Every tool on our palletizer bolts to this piece. Its lower face is the datum and must follow ISO 9409-1-125-6-M10: 160 mm diameter, 80 mm pilot bore 8 mm deep, six M10 threads on a 125 mm circle, one 10 mm pin hole.

It hangs from a hollow reducer whose output face, 160 mm across, lies 17 mm above the datum. That face has six M10 threads in three pairs on a 122 mm circle and a 10 mm pin hole on the same circle. The reducer's case, which doesn't turn with the output, surrounds it from 8 mm above that face. A cable tube stands in the reducer's centre. Its 44 mm spigot reaches 8 mm below the output face, and it has four M4 threads on a 55 mm circle. Lines pass through it, so the centre stays open.

Payload is 160 kg; torque peaks at 1,200 N m. Tools are changed for years on the same threads. 400 a year.

Two bolt circles of nearly the same size have to share one thin disc, and the tool face must stay flat. C45 steel keeps its threads through many tool changes, where aluminium would wear. The piece is turned, then drilled from both sides.

Between the two faces it is 17 mm thick. The six screws to the reducer sit in counterbores 11 mm deep, so their 10 mm heads stay below the tool face and 6 mm of steel is clamped. They stand in pairs between the tool's threads, 20° from the nearest. The tool's M10 threads go right through.

A rim of 172 mm diameter rises 5 mm round the reducer's output and centres the flange on it; a pin then sets only the angle. The rim turns 3 mm below the reducer's case. In the middle, the 80 mm pilot leaves a 9 mm web with a 44 mm bore that takes the tube's spigot. Four counterbored M4 holes hold the tube. A drilled mark on the rim shows the axis's zero. The surface is blackened.

CAD program (build123d, mm):

```python
"""Tool flange."""

import math
from typing import NamedTuple
from build123d import *

class Reducer(NamedTuple):
    """A two-stage cycloidal reducer. Heights count from its output face."""
    carrier_d: float
    body_d: float
    flange_d: float
    flange: tuple
    length: float
    nose: float
    seal_w: float
    layers: tuple  # output flange, spur gears, each cycloid disc
    sun_d: float
    centre_d: float
    shaft_circle: float
    shaft_d: float
    post_circle: float
    post_w: float
    post_angles: tuple
    post_screw: float
    case_circle: float
    case_angles: tuple
    case_screw: float
    ratio: float


def polar(length, angle):
    """A point at that distance and angle from the origin, as two coordinates."""
    return length * math.cos(math.radians(angle)), length * math.sin(math.radians(angle))


def evenly(count, start=0):
    return tuple(start + 360 * k / count for k in range(count))


LEAD_IN = 0.8
THREAD_PITCH = {3: 0.5, 4: 0.7, 5: 0.8, 6: 1, 8: 1.25, 10: 1.5, 12: 1.75, 16: 2, 20: 2.5, 24: 3}
CLEARANCE = {3: 3.4, 4: 4.5, 5: 5.5, 6: 6.6, 8: 9, 10: 11, 12: 13.5, 16: 17.5, 20: 22}  # ISO 273
COUNTERBORE = {4: 8, 6: 11, 8: 14, 10: 17}
DOWEL_D, DOWEL_L = 10, 20  # ISO 2338
MARK_D, MARK_DEPTH = 4, 3  # drilled witness marks, which face each other with an axis at zero
REDUCER_4 = Reducer(160, 184, 236, (8, 68), 74, 8, 5, (25, 8, 10), 66, 68, 108, 14, 122, 20, (-10, 10), 10, 210, tuple(a for a in evenly(12) if a % 180 != 90), 8, 32.5)
WRIST_BOTTOM = -80
WRIST_OUTPUT_Z = WRIST_BOTTOM - REDUCER_4.flange[1]
FLANGE_Z, FLANGE_D, FLANGE_RIM_D, FLANGE_RECESS = -165, 160, 172, 5
FLANGE_CIRCLE, FLANGE_PILOT, FLANGE_ANGLES, FLANGE_DOWEL = 125, (80, 8), evenly(6, 30), 120  # ISO 9409-1-125-6-M10
TUBE_SPIGOT = (44, 8)
TUBE_HUB_CIRCLE = 55
UP = (0, 0, 1)
DOWN = (0, 0, -1)


def level(z):
    return Plane.XY.offset(z)


def seat(x, y, z, normal=UP):
    """A face at that point, looking along normal."""
    return Plane((x, y, z), x_dir=(1, 0, 0) if abs(normal[0]) < 1e-9 else (0, 1, 0), z_dir=normal)


def slanted(point, angle):
    """A face whose normal lies in the xz plane, at that angle from the x axis."""
    x, z = polar(1, angle)
    return seat(*point, (round(x, 9), 0, round(z, 9)))


def spots(plane, points):
    return [plane.shift_origin(plane.from_local_coords(point)) for point in points]


def circle(plane, diameter, angles):
    return spots(plane, [polar(diameter / 2, angle) for angle in angles])


def half_section(profile):
    """The (radius, height) points of a turned profile; a third figure cuts that corner off, by a chamfer or, if negative, by a radius."""
    points = []
    for k, (r, z, *broken) in enumerate(profile):
        here = Vector(r, z)
        ways = [(Vector(*other[:2]) - here).normalized() for other in (profile[k - 1], profile[(k + 1) % len(profile)])] if broken else []
        points += [tuple(here + way * abs(broken[0]))[:2] for way in ways] or [(r, z)]
    return points


def rounded_corners(profile):
    return [point for point in profile if len(point) == 3 and point[2] < 0]


def section(profile):
    rounded = rounded_corners(profile)
    face = Face(Wire.make_polygon(half_section([point[:2] if point in rounded else point for point in profile])))
    for r, z, size in rounded:
        face = face.fillet_2d(-size, [face.vertices().sort_by_distance((r, z))[0]])
    return Plane.XZ * face


def turned(profile, at=Plane.XY):
    return at * Solid.revolve(section(profile), 360, Axis.Z)


class Holes(NamedTuple):
    """Drilled holes: tapped over the length thread, reamed, or with a counterbore (diameter, depth) or a countersink (diameter,)."""
    at: list
    d: float
    depth: float
    thread: float = 0
    reamed: bool = False
    sink: tuple = ()
    fine: float = 0
    point: float = 140

    @property
    def pitch(self):
        return self.fine or THREAD_PITCH[self.d]

    @property
    def drill(self):
        return round(self.d - self.pitch + 0.01, 1) if self.thread else self.d - 0.15 * self.reamed

    def solids(self):
        r, pilot = self.d / 2, self.drill / 2
        wall = [(0, -self.depth - pilot / math.tan(math.radians(self.point / 2))), (pilot, -self.depth)]
        wall += [(pilot, -self.thread), (r, -self.thread)] if self.thread else [(r, -self.depth)] * self.reamed
        if len(self.sink) == 2:
            wall += [(r, -self.sink[1]), (self.sink[0] / 2, -self.sink[1]), (self.sink[0] / 2, 0)]
        else:
            wall += [(r, r - self.sink[0] / 2), (self.sink[0] / 2, 0)] if self.sink else [(r, 0)]
        hole = turned([*wall, (0, 0)])
        return [at * hole for at in self.at]


def dowel_holes(at, diameter=DOWEL_D, length=DOWEL_L, point=140):
    return Holes(at, diameter, length / 2 + 2, reamed=True, point=point)


def marks(*at):
    return Holes(at, MARK_D, MARK_DEPTH, point=118)


def cuts(features):
    return [solid for feature in features for solid in feature.solids()]


def post_angles(reducer):
    return [post + angle for post in evenly(3, 60) for angle in reducer.post_angles]


def post_screws(at, reducer):
    return circle(at, reducer.post_circle, post_angles(reducer))


UNDERSIDE = seat(0, 0, 0, DOWN)


def on_lathe(profile, *features):
    """A piece turned to a profile, then drilled."""
    with BuildPart() as piece:
        revolve(section(profile), Axis.Z)
        if features:
            add(cuts(features), mode=Mode.SUBTRACT)
    return piece.part


FLANGE_T = WRIST_OUTPUT_Z - FLANGE_Z
TOOL_FLANGE = ([(TUBE_SPIGOT[0] / 2, FLANGE_PILOT[1]), (FLANGE_PILOT[0] / 2, FLANGE_PILOT[1]), (FLANGE_PILOT[0] / 2, 0, LEAD_IN), (FLANGE_D / 2, 0, 1), (FLANGE_D / 2, 8), (FLANGE_RIM_D / 2, 8, 1),
                (FLANGE_RIM_D / 2, FLANGE_T + FLANGE_RECESS, 0.5), (REDUCER_4.carrier_d / 2, FLANGE_T + FLANGE_RECESS, LEAD_IN), (REDUCER_4.carrier_d / 2, FLANGE_T), (TUBE_SPIGOT[0] / 2, FLANGE_T, LEAD_IN)],
               Holes(circle(seat(0, 0, FLANGE_PILOT[1], DOWN), TUBE_HUB_CIRCLE, evenly(4, 45)), CLEARANCE[4], FLANGE_T - FLANGE_PILOT[1] + 1, sink=(COUNTERBORE[4], 4.5)),
               Holes(circle(UNDERSIDE, FLANGE_CIRCLE, FLANGE_ANGLES), 10, FLANGE_T + 7, FLANGE_T + 3), Holes(post_screws(UNDERSIDE, REDUCER_4), CLEARANCE[10], FLANGE_T + 1, sink=(COUNTERBORE[10], 11)),
               dowel_holes(circle(UNDERSIDE, FLANGE_CIRCLE, (FLANGE_DOWEL,))), dowel_holes(circle(level(FLANGE_T), REDUCER_4.post_circle, (0,))), marks(slanted((FLANGE_RIM_D / 2, 0, 14), 0)))

result = on_lathe(*TOOL_FLANGE)
```
